Half of a small jaw coupling, to be fixed on the end of a screw shaft that turns at up to 4,000 rpm. Datum: the rear face of the shaft's lock nut, which the hub should back up; measure rearward.

The shaft is 5 mm at the datum, where a chamfer takes it down to 4.4 at 0.3, then 4 mm to its end at 8.95. A 2 mm socket in that end must stay reachable. A fixed collar with a 13 mm bore surrounds the hub up to 3.95. A 1.5 mm key can enter through it crosswise, 2.2 from the datum and 3.4 off the axis.

The elastic spider wants two opposite claws from 8.95 to 13.45, each 48 degrees wide, 10.4 across outside and 5.5 inside.

It passes 20 N mm and may be pulled sideways with 30 N. It must come off without marking the shaft. 1,200 a year.

A clamp hub leaves the shaft unmarked, where a grub screw would not. It is turned and reamed from 6061-T6; the slit, the screw hole and the claws are then milled.

The 4 mm bore grips by friction. 20 N mm at a 2 mm radius with friction of 0.15 needs 67 N of pressure in all, which one M1.6 screw gives easily. The screw sits where the key enters and leaves 0.34 mm of wall between its head's seat and the bore.

The 0.5 slit runs past the bore and leaves a 2 mm hinge opposite the screw. It stops at the foot of the claws, which stand on either side of it, so neither is cut.

The corner of the screw's head sweeps 11.6, still inside the 13 mm collar. A cone at the mouth clears the 5 mm shaft end, so the face really meets the lock nut. The claws' tips are chamfered to lead into the spider.

The part in CadQuery (millimetres):

```python
"""Claw hub. Half of a jaw coupling. Origin in the face that meets the lock nut, Z rearward; the slit looks along -Y."""

import cadquery as cq

STROKE = 25
LENGTH = 78.6  # yoke face to housing rear, retracted
LEAD_IN = 0.3
EDGE = 0.15  # broken edge
CARRIAGE_Y = 25.1  # its middle behind the yoke's face
CARRIAGE_HOLES = [(i * 6, k * 6.5) for i, k in ((-1, -1), (1, -1), (1, 1), (-1, 1))]  # M2 on 12 x 13
HOUSING_L = 67
HOUSING_Y = LENGTH - HOUSING_L
NECK_LAND = 0.4
ACCESS_D = 4
ACCESS_HOLES = [(x, CARRIAGE_Y - HOUSING_Y + y) for x, y in CARRIAGE_HOLES]
PISTON_L = 3.6
BUFFER_T = 1
STUB_D = 4
BEARING_W = 5
SHIM_T = 0.1
LOCK_NUT_T = 2.5
RETAINER_T = 2.5
HUB_D, HUB_OUT, HUB_SLIT, HUB_HINGE = 10.8, 10, 0.5, 2  # the slit leaves a hinge beyond the bore
HUB_MOUTH = 0.8  # clears the journal, so that the hub backs the lock nut
CLAW_L, CLAW_D, CLAW_BORE_D, CLAW_ANGLE, CLAW_CHAMFER = 4.5, 10.4, 5.5, 48, 0.3
CLAMP_Z, CLAMP_OFFSET, CLAMP_SEAT, CLAMP_BORE = 2.2, 3.4, 1.5, (1.7, 3.2)  # M1.6 across the slit
CLAMP_SCREW = (1.6, 5, 3, 1.6, 1.5)  # ISO 4762
STOP_Y = HOUSING_Y + max(y for _, y in ACCESS_HOLES) + ACCESS_D / 2 + NECK_LAND  # the neck's rear face is the outer stop
PISTON_Y = STOP_Y + STROKE + BUFFER_T
RETAINER_Y = PISTON_Y + PISTON_L + BUFFER_T  # its front face is the inner stop
BEARING_Y = RETAINER_Y + RETAINER_T
SHOULDER_Y = BEARING_Y + SHIM_T / 2
LOCK_NUT_Y = SHOULDER_Y + 2 * BEARING_W
HUB_Y = LOCK_NUT_Y + LOCK_NUT_T
HUB_L = LENGTH + HUB_OUT - HUB_Y


def turned(points):
    """A turned body from (diameter, z) corners."""
    return cq.Workplane("XZ").polyline([(d / 2, z) for d, z in points]).close().revolve(360, (0, 0, 0), (0, 1, 0))


tip = HUB_L + CLAW_L
hub = turned([
    (STUB_D + 2 * HUB_MOUTH, 0), (HUB_D - 2 * LEAD_IN, 0), (HUB_D, LEAD_IN), (HUB_D, HUB_L - LEAD_IN), (CLAW_D, HUB_L),
    (CLAW_D, tip - EDGE), (CLAW_D - 2 * EDGE, tip), (CLAW_BORE_D + 2 * LEAD_IN, tip), (CLAW_BORE_D, tip - LEAD_IN), (CLAW_BORE_D, HUB_L),
    (STUB_D + 2 * LEAD_IN, HUB_L), (STUB_D, HUB_L - LEAD_IN), (STUB_D, HUB_MOUTH)])

# gaps between the two claws
gap = cq.Workplane("XY", origin=(0, 0, HUB_L)).cylinder(CLAW_L, HUB_D, angle=180 - CLAW_ANGLE, centered=(True, True, False))
for start in (CLAW_ANGLE / 2, CLAW_ANGLE / 2 + 180):
    hub = hub.cut(gap.rotate((0, 0, 0), (0, 0, 1), start))

# the claws' tips lead into the spider
lead = cq.Workplane("YZ", origin=(0, 0, tip)).polygon(4, 2 * CLAW_CHAMFER).extrude(HUB_D, both=True)
for way in (-1, 1):
    hub = hub.cut(lead.rotate((0, 0, 0), (0, 0, 1), way * CLAW_ANGLE / 2))

# slit and clamp screw
hub = hub.cut(
    cq.Workplane("XY", origin=(0, -HUB_HINGE, 0)).box(HUB_SLIT, HUB_D, HUB_L, centered=(True, True, False))
)
clamp = cq.Workplane("YZ", origin=(HUB_D / 2, -CLAMP_OFFSET, CLAMP_Z))
for d, depth in ((CLAMP_BORE[1], HUB_D / 2 - CLAMP_SEAT), (CLAMP_BORE[0], HUB_D / 2), (CLAMP_SCREW[0], HUB_D)):
    hub = hub.cut(clamp.circle(d / 2).extrude(-depth, combine=False))

result = hub
```
